Please design the handle that the fingers pull on a pair of locking pliers. It drives a toggle. Measure from its pivot on the jaw, x toward the tail, y toward the other handle, in mm.

The jaw is 6 thick and turns at (0, 0). A toggle link, 4 thick, turns at (23, 12). Both joints use rivets with a 5.85 shank and a 5.3 tenon, and both carry 5.1 kN. A release lever, up to 9.4 wide and 5.4 at its nose, swings 20° on a pin at (70, 8) with a 3.85 shank and a 3 tenon. Its tail reaches x = 116, and a finger must be able to press it there. When the tool locks, the link presses the lever's nose down onto this part near x = 48.

Opening ends when this part meets the jaw's heel at about (9, −7). The hand pulls with up to 250 N near the tail. Damp and oil are normal. Make 20,000 a year.

Three pieces of different width have to sit between the same two walls, so this is a channel whose width changes along its length. I press it from 1.5 mm C45, pierce it, harden it to 42 HRC and nickel-plate it, since bare C45 rusts in the damp.

The gap is 6.3 mm at the jaw, steps to 4.3 mm for the link through a soft joggle, and widens to 10 mm for the lever. That leaves 0.15 mm a side at both loaded joints. The thinner side of each rivet bears on its wall with 2,550 / (1.5 × 5.3) = 320 MPa, which is why the sheet is hardened.

At the front the back is cut away to leave two ears for the jaw, and the cut edge lands on the jaw's heel as the opening stop. Toward the tail the walls drop low, so a finger can reach the lever. The back is rounded for the hand and 13 mm wide there.

The model, in CadQuery:

```python
"""Moving handle."""

import math

import cadquery as cq

LINK_PIVOT, LEVER_PIVOT = (23, 12), (70, 8)  # from the pivot on the jaw
PLATE = 6
SIDE_PLAY = 0.15
SHEET = 1.5
LINK_SHEET = 4
GRIP_HALF = 6.5
BARREL_HALF = 7
JAW_HALF, LINK_HALF = PLATE / 2 + SIDE_PLAY + SHEET, LINK_SHEET / 2 + SIDE_PLAY + SHEET
MOVING_BACK = [(-10, -13.3, 0), (39, 5.1, 65), (94, -6.3, 120), (120, -7.2, 0)]
# x, half width, how far the back is sunk, depth
MOVING_ROWS = [(-9, JAW_HALF, -4, 26), (3, JAW_HALF, -4, 26), (8.5, JAW_HALF, 0, 26),
               (12.5, LINK_HALF, 0, 26),  # the joggle, from the jaw's gap to the link's, ends here
               (36, LINK_HALF, 0, 22), (56, GRIP_HALF, 0, 20), (118, GRIP_HALF, 0, 20)]
MOVING_SIDE = [(-9.6, 2.7, 6.5), (22, 20.3, 16), (55, 15, 60), (69, 14.8, 22), (91, -2, 35), (115, -3.8, 4), (117.5, -12, 0), (11, -12, 0), (8, -2.8, 1), (-3.8, -9.1, 6.5)]
PIVOT_D, PIN_D, PLAY = 6, 4, 0.15  # the holes in the jaw and link, the hole in the lever, and their play on the rivets and pin
RIVET_HOLES, PIN_HOLES = (PIVOT_D - PLAY, 5.3), (PIN_D - PLAY, 3)  # tight on the shank in the near wall, and on the tenon in the far one


def rounded(before, corner, after):
    """The start, middle, end and centre of the arc that rounds an (x, y, corner radius) point."""
    point, radius = cq.Vector(*corner[:2]), corner[2]
    u = (cq.Vector(*before[:2]) - point).normalized()
    v = (cq.Vector(*after[:2]) - point).normalized()
    half_angle = u.getAngle(v) / 2
    inward = (u + v).normalized()
    setback = radius / math.tan(half_angle)
    centre = point + inward * (radius / math.sin(half_angle))
    return point + u * setback, centre - inward * radius, point + v * setback, centre


def outline(points):
    """A closed line through (x, y, corner radius) points."""
    corners = [rounded(points[i - 1], points[i], points[(i + 1) % len(points)]) for i in range(len(points))]
    last_end = corners[-1][2]
    line = cq.Workplane("XY").moveTo(last_end.x, last_end.y)
    for (start, middle, end, _), (_, _, radius) in zip(corners, points):
        line = line.lineTo(start.x, start.y)
        if radius > 0:
            line = line.threePointArc((middle.x, middle.y), (end.x, end.y))
    return line.close()


def crown_at(back, x):
    """The height of a channel's back at x, and its length per unit of x there."""
    for before, corner, after in zip(back, back[1:], back[2:]):
        start, middle, end, centre = rounded(before, corner, after)
        if start.x < x < end.x:
            rise = math.sqrt(corner[2] ** 2 - (x - centre.x) ** 2)
            return centre.y + math.copysign(rise, middle.y - centre.y), corner[2] / rise
    for (x0, y0, _), (x1, y1, _) in zip(back, back[1:]):
        if x0 <= x <= x1:
            return y0 + (y1 - y0) * (x - x0) / (x1 - x0), math.hypot(x1 - x0, y1 - y0) / (x1 - x0)


def trough(x, y, half, sunk, depth, sheet, slant):
    """A channel's section at x: a round back at y, walls along +Y."""
    inner, crown = half - sheet, sunk + sheet * slant
    return (
        cq.Workplane("YZ", origin=(x, y, 0))
        .moveTo(depth, half)
        .lineTo(sunk + half, half)
        .threePointArc((sunk, 0), (sunk + half, -half))
        .lineTo(depth, -half)
        .lineTo(depth, -inner)
        .lineTo(crown + inner, -inner)
        .threePointArc((crown, 0), (crown + inner, inner))
        .lineTo(depth, inner)
        .close()
        .val()
    )


def channel(back, rows, sheet):
    """A channel that opens toward +Y, blended from row to row."""
    spans = []
    for first, last in zip(rows, rows[1:]):
        sections = []
        for f in (0, 0.2, 0.4, 0.6, 0.8, 1):
            x = first[0] + f * (last[0] - first[0])
            y, slant = crown_at(back, x)
            half, sunk, depth = [a + (b - a) * f * f * (3 - 2 * f) for a, b in zip(first[1:], last[1:])]
            sections.append(trough(x, y, half, sunk, depth, sheet, slant))
        spans.append(cq.Solid.makeLoft(sections))
    return cq.Workplane(obj=spans[0].fuse(*spans[1:], glue=True).clean())


def pressing(back, rows, side, sheet):
    """A sheet channel trimmed to its side view."""
    return channel(back, rows, sheet).intersect(outline(side).extrude(2 * BARREL_HALF, both=True))


def stepped_holes(points, holes):
    """The holes for shouldered rivets: the shank's in the near wall, the tenon's in the far one."""
    near, far = [cq.Workplane("XY").pushPoints(points).circle(d / 2) for d in holes]
    return near.extrude(2 * BARREL_HALF).union(far.extrude(-2 * BARREL_HALF))


handle = (
    pressing(MOVING_BACK, MOVING_ROWS, MOVING_SIDE, SHEET)
    .cut(stepped_holes([(0, 0), LINK_PIVOT], RIVET_HOLES))
    .cut(stepped_holes([LEVER_PIVOT], PIN_HOLES))
)

result = handle
```
